A small four-wheeled welding carriage needs 600 axles a year, two alike in each machine, each carrying a wheel at both ends. Measured from mid-length, 6000 bearings (10 bore, 8 wide) have their inner faces at ±39.9 mm, a 4.1 mm long spacer follows each of them, and wheel hubs of 10 mm bore sit from ±52 to ±63 mm with 3 × 3 × 8 keys centred at ±57 mm, followed by a 2.2 mm lock washer and a 5 mm thick M10 nut; a worm wheel and a chain sprocket, both of 15 mm bore, are held by 3 mm cross pins at +6 and +24.6 mm, though one axle of each pair has no worm wheel. The worm wheel brings in up to 8 N m, a wheel slips at 2.5 N m, and one tyre takes up to 200 N upward at 64.5 mm, with 100 N sideways at 25 mm radius.

The gears fix the middle at 15 mm, and the bearings fix the ends at 10 mm. The step between them also makes the bearing shoulder, for which a 6000 asks at least 12 mm.

The tyre's load acts 64.5 − 43.9 = 20.6 mm outside the bearing's middle. That is 200 × 20.6 = 4.1 N m, and the side force adds 100 × 25 = 2.5 N m. Together they make 67 MPa on 10 mm, which C45 carries without heat treatment.

I turn both ends on bright bar, so the long middle needs little work, and grind the bearing seats in line. The keyseats are 1.8 mm deep. A 3 mm wide relief of 7.7 mm diameter ends the seat at 62 mm, and the M10 thread runs from 65 to 72 mm, so the nut clamps the hub and not the thread's end.

Both cross holes go into every axle. One hole stays empty in half of them, but there is only one part to make and stock.

CAD program (build123d, mm):

```python
"""Axle."""

from build123d import *

UP = (0, 0, 1)
RIGHT = (1, 0, 0)
BOTH = (-1, 1)
BODY_W = 96
BODY_WALL = 11
SIDE_X = BODY_W / 2
INNER_X = SIDE_X - BODY_WALL
GALLERY_W = 11
SPROCKET_T = 2.2
SPROCKET_PIN = 8
CHAIN_X = INNER_X - GALLERY_W / 2
SPROCKET_X = CHAIN_X + SPROCKET_T / 2
AXLE_BEARING = (10, 15.1, 26, 8)  # 6000: bore, inner ring, outside, width; it bears 450 N at most, a quarter of its static rating
AXLE_D, AXLE_END, AXLE_THREAD_X, AXLE_PIN = 15, 72, 62, 3  # a 6000 asks for a shoulder of 12 on the shaft
AXLE_SHOULDER = SIDE_X - AXLE_BEARING[3] - 0.1
WHEEL_KEY = 3
WHEEL_KEY_L = 8
WHEEL_KEY_X = 57
WHEEL_KEY_FLOOR = 3.2
WORM_X = -6
GEAR_PIN = 12


def at(point, way=UP, x=None):
    """The place at point whose Z looks along way."""
    return Plane(point, x_dir=x, z_dir=way).location


def turned(profile):
    """A round body from its (diameter, z) profile."""
    with BuildPart() as piece:
        with BuildSketch(Plane.XZ):
            with BuildLine():
                Polyline([(d / 2, z) for d, z in profile], close=True)
            make_face()
        revolve(axis=Axis.Z)
    return piece.part


def solid_round(profile):
    return turned([(0, profile[0][1]), *profile, (0, profile[-1][1])])


def holes(way, points, profile):
    """Sinks a (diameter, depth) profile at each point of a face that looks along way."""
    tip = [(0, -profile[-1][1])] if profile[-1][0] else []
    cutter = turned([(0, 0), *[(d, -depth) for d, depth in profile], *tip])
    with Locations(*[at(p, way) for p in points]):
        add(cutter, mode=Mode.SUBTRACT)


def drilled(way, points, d, depth):
    holes(way, points, [(d, 0), (d, depth)])


AXLE_PROFILE = [(AXLE_D - 0.02, AXLE_SHOULDER - 0.3), (AXLE_D - 0.62, AXLE_SHOULDER), (10, AXLE_SHOULDER), (10, AXLE_THREAD_X), (7.7, AXLE_THREAD_X),
                (7.7, AXLE_THREAD_X + 3), (10, AXLE_THREAD_X + 3), (10, AXLE_END - 1), (8, AXLE_END)]

with BuildPart() as piece:
    add(solid_round([(d, -z) for d, z in AXLE_PROFILE[::-1]] + AXLE_PROFILE))
    with BuildSketch(Plane.YZ.offset(WHEEL_KEY_FLOOR)), Locations([(0, s * WHEEL_KEY_X) for s in BOTH]):
        SlotOverall(WHEEL_KEY_L, WHEEL_KEY, rotation=90)
    extrude(amount=WHEEL_KEY, mode=Mode.SUBTRACT)
    drilled(RIGHT, [(AXLE_D / 2, 0, z) for z in (SPROCKET_X - SPROCKET_PIN, WORM_X + GEAR_PIN)], AXLE_PIN, AXLE_D)

result = piece.part
```
